The pump motor of a pool robot hangs inside a sealed plastic cover and loses 28 W. Only the water on the cover's outside can take that heat away. A part is wanted between motor and cover that gets it there.

From the motor's axis, x to the rear, in mm:
- Motor face 42 across, with a pilot 22 across and 4 long, and four M3 holes on a 28 circle at 45°. The pilot must still enter the cover's 22.1 bore by at least 1.5.
- Cover: flat inside, 3.4 thick, 0.3 W/m K. Within 22.5 of the axis its outside is dry.
- Free area: x from -58.8 to 52.8, y to 61.4 on each side, where a lock nut's corner may stop.
- Water up to 35 °C; the part should stay near 65 °C.
- The screws clamp it, so it must lie flat.
- 20,000 a year.

The motor's face lies wholly under the dry part of the cover, so heat has to travel sideways before it can get out. Aluminium sheet does that, and a flat plate can be blanked and pierced in one stroke. 5052 resists corrosion if damp gets in.

The plate is 102 x 120 mm, which nearly fills the free area. Less the dry circle, about 10,600 mm² faces wetted cover. The drop through the plastic is 28 x 0.0034/(0.3 x 0.0106) = 30 K, so in 35 °C water the plate averages about 65 °C. Spreading the heat through the sheet (138 W/m K) costs about 8 K more: half of 28/(2π x 138 x 0.002) = 16 K, since heat leaves all along the way. Beside the motor the plate thus runs at about 73 °C, 8 K too hot. Before it is made, it must grow to 110 x 120 mm, set 3 mm forward of the axis, and change to 1050 aluminium (about 225 W/m K), which resists damp as well. The two drops are then 27 and 6 K, and the plate stays at about 68 °C or less. It is 2 mm thick, which leaves 2 mm of the pilot in the cover's bore.

Pilot and screws share one opening with four notches. Separate holes would leave webs of only 1.25 mm between them, thinner than the sheet, which would tear in the press. Tumbling removes the burr that would hold the plate off the cover. Thermal paste fills both faces.

CAD program (build123d, mm):

```python
"""Heat plate. It spreads the pump motor's heat over the cover, which the pumped water cools. The thermal paste on both its faces is left off"""

import math
from build123d import *

PILOT_HOLE = 22.1
MOTOR_PCD = 28
MOTOR_HOLE = 3.4
HEAT_PLATE, HEAT_PLATE_R = (102, 120, 2), 6  # between the pump motor's face and the cover
CUT = Mode.SUBTRACT


def polar(r, degrees, about=(0, 0)):
    return about[0] + r * math.cos(math.radians(degrees)), about[1] + r * math.sin(math.radians(degrees))


def bearing_to(a, b):
    return math.degrees(math.atan2(b[1] - a[1], b[0] - a[0]))


def outline(points, grow=0):
    """A face through corners (u, v) or (u, v, radius), grown all round."""
    face = Face(Wire.make_polygon([p[:2] for p in points]))
    face = face if face.normal_at().Z > 0 else Face(Wire.make_polygon([p[:2] for p in points[::-1]]))
    for u, v, *r in points:
        if r and r[0]:
            face = face.fillet_2d(r[0], [face.vertices().sort_by_distance((u, v, 0))[0]])
    return Face(face.outer_wire().offset_2d(grow, kind=Kind.INTERSECTION)) if grow else face


def heat_plate_opening():
    """Corners of the opening, which clears the motor's pilot and has a notch for each screw."""
    r, w, tip = PILOT_HOLE / 2, MOTOR_HOLE / 2, (MOTOR_PCD + MOTOR_HOLE) / 2
    quarter = [(r, -w), (tip, -w, w - 0.1), (tip, w, w - 0.1), (r, w), (r, r, 9)]
    return [(*polar(math.hypot(u, v), bearing_to((0, 0), (u, v)) + 45 + 90 * k), *radius) for k in range(4) for u, v, *radius in quarter]


a, b, t = HEAT_PLATE
with BuildPart() as plate:
    with BuildSketch():
        RectangleRounded(a, b, HEAT_PLATE_R)
        add(outline(heat_plate_opening()), mode=CUT)
    extrude(amount=t)

result = plate.part
```
